This piston drives a gripper's wedge through a central rod. Datum: the piston's underside, z = 0, on the rod's axis.

- Bore: 145 x 93, round ends.
- Rod: 30 diameter, end face at z = 12.5, with a seat 20 wide and 9.5 deep over an M12 thread. The seat's mouth tapers out to 22 over a depth of 1.7.
- Open stop: an oval boss, 108 x 56, whose top reaches z = 12.5.
- Shut stop: a ring on the cover at z = 11, inside size 138 x 86. Above it is a recess with its roof at z = 23 and a 3 mm root radius.
- Magnetic switches: outside the front wall, at x = ±3.2, y = −51.5.

Stroke is 28 at 60 mm/s, in grease, with up to 8 bar on either side, so 9.3 kN. If one finger touches first, expect about 6.3 kN sideways at 8 bar, shared with the rod's bush. Six hundred a year.

The boss below and the recess above call for a cup with a raised crown. I mill it from 7075-T6 plate; rim, grooves and hub are cut in one clamping so that they run true. It stays bare, because its guide band keeps its metal off the bore.

The rim is 11 high, with a groove for a 4 mm guide band and one for a quad ring. Its metal stands 0.25 clear of the bore. The hollow is 12.5 deep and clears the boss by 1 all round. Over it the crown is 10 thick, and its 2.5 bevel keeps a gap to the recess's radius.

A hub, 20 x 9, enters the rod's seat and centres the piston. It carries a small O-ring, and a countersunk M12 screw goes through it without adding height. Two 5.1 mm pockets in the front of the skirt hold magnets for the switches.

The part in CadQuery (millimetres):

```python
"""Piston. Its underside is z = 0; BORE_FLOOR_Z, BOSS_Z and PISTON_Z are heights in the gripper, with the jaws shut."""

import cadquery as cq

MOUTH = 0.3  # chamfer at the mouth of a hole, and the break on an outer edge
LEAD_IN = 0.5  # chamfer where a rod, piston or spigot goes in
STROKE = 28  # of the piston
END_GAP = 0.5  # of piston and wedge, at each end of the stroke
BORE_LENGTH, BORE_WIDTH = 145, 93
BORE_R, BORE_X = BORE_WIDTH / 2, (BORE_LENGTH - BORE_WIDTH) / 2
BORE_FLOOR_Z = 50
BOSS_R, BOSS_Z = 28, 63  # the oval boss on the bore's floor holds the rod's bush and stops the piston
PISTON_PLAY = 0.25  # a side
PISTON_HEIGHT, RIM_HEIGHT = 22.5, 11
PISTON_Z = BORE_FLOOR_Z + END_GAP + STROKE
BAND_THICK = 1.55
BAND_GROOVE = 4.2
BAND_Z = 3.3
BAND_PLAY = 0.05  # a side
BAND_ROOT_R = BORE_R - BAND_PLAY - BAND_THICK
CROWN_R, CROWN_GAP = 42.5, 0.5  # the gap lets the air round and over the crown when the jaws are shut
HOLLOW_DEPTH = BOSS_Z + STROKE - PISTON_Z
HOLLOW_R, HUB_ROOT_R = BOSS_R + 1, 1
HUB_D, HUB_PLAY, HUB_LENGTH, PISTON_HOLE_D = 20, 0.03, 9, 12.5  # the hub is a spigot that goes into the rod's end
SINK_D = 27.3
MAGNET_X = 3.6
MAGNET_Y = -41
MAGNET_SEAT = (5.1, 5)
RECESS_ROOT_R = 3  # where the cover's roof bends at every stroke
CROWN_BEVEL = RECESS_ROOT_R - CROWN_GAP  # on the piston; it keeps the gap past that radius
QUAD_GROOVE = 3.1
QUAD_DEPTH = 2.25
QUAD_Z = 8.1
SMALL_GROOVE = 2.2
SMALL_DEPTH = 1.15
HUB_SEAL_Z = HOLLOW_DEPTH - 6.6


def oval(radius, z=0):
    """The bore's outline, or one parallel to it, at height z."""
    return cq.Workplane("XY", origin=(0, 0, z)).slot2D(2 * (BORE_X + radius), 2 * radius)


def oval_groove(z, width, root):
    """The room of a groove round the piston, with its middle at z."""
    bottom = z - width / 2
    return oval(BORE_R, bottom).extrude(width).cut(oval(root, bottom).extrude(width))


# Rim with the grooves of guide band and quad ring, and crown
piston = (
    oval(BORE_R - PISTON_PLAY)
    .extrude(RIM_HEIGHT)
    .faces("|Z")
    .edges()
    .chamfer(LEAD_IN)
    .cut(oval_groove(BAND_Z, BAND_GROOVE, BAND_ROOT_R))
    .cut(oval_groove(QUAD_Z, QUAD_GROOVE, BORE_R - QUAD_DEPTH))
    .union(oval(CROWN_R).extrude(PISTON_HEIGHT))
    .faces(">Z")
    .edges()
    .chamfer(CROWN_BEVEL)
)

# Hollow that passes over the boss and stops on it, and the hub with its seal groove
hub = (
    cq.Workplane("XY", origin=(0, 0, HOLLOW_DEPTH - HUB_LENGTH))
    .circle((HUB_D - HUB_PLAY) / 2)
    .extrude(HUB_LENGTH)
    .faces("<Z")
    .edges()
    .chamfer(MOUTH)
)
hub_groove = (
    cq.Workplane("XY", origin=(0, 0, HUB_SEAL_Z - SMALL_GROOVE / 2))
    .circle(HUB_D / 2)
    .circle(HUB_D / 2 - SMALL_DEPTH)
    .extrude(SMALL_GROOVE)
)
piston = (
    piston.cut(oval(HOLLOW_R).extrude(HOLLOW_DEPTH))
    .union(hub)
    .faces(cq.selectors.NearestToPointSelector((0, 0, HOLLOW_DEPTH)))
    .edges()
    .fillet(HUB_ROOT_R)
    .cut(hub_groove)
    .faces(">Z")
    .workplane(origin=(0, 0, PISTON_HEIGHT))
    .cskHole(PISTON_HOLE_D, SINK_D, 90)
)

magnet_seats = (
    cq.Workplane("XY")
    .pushPoints([(-MAGNET_X, MAGNET_Y), (MAGNET_X, MAGNET_Y)])
    .circle(MAGNET_SEAT[0] / 2)
    .extrude(MAGNET_SEAT[1])
)

result = piston.cut(magnet_seats)
```
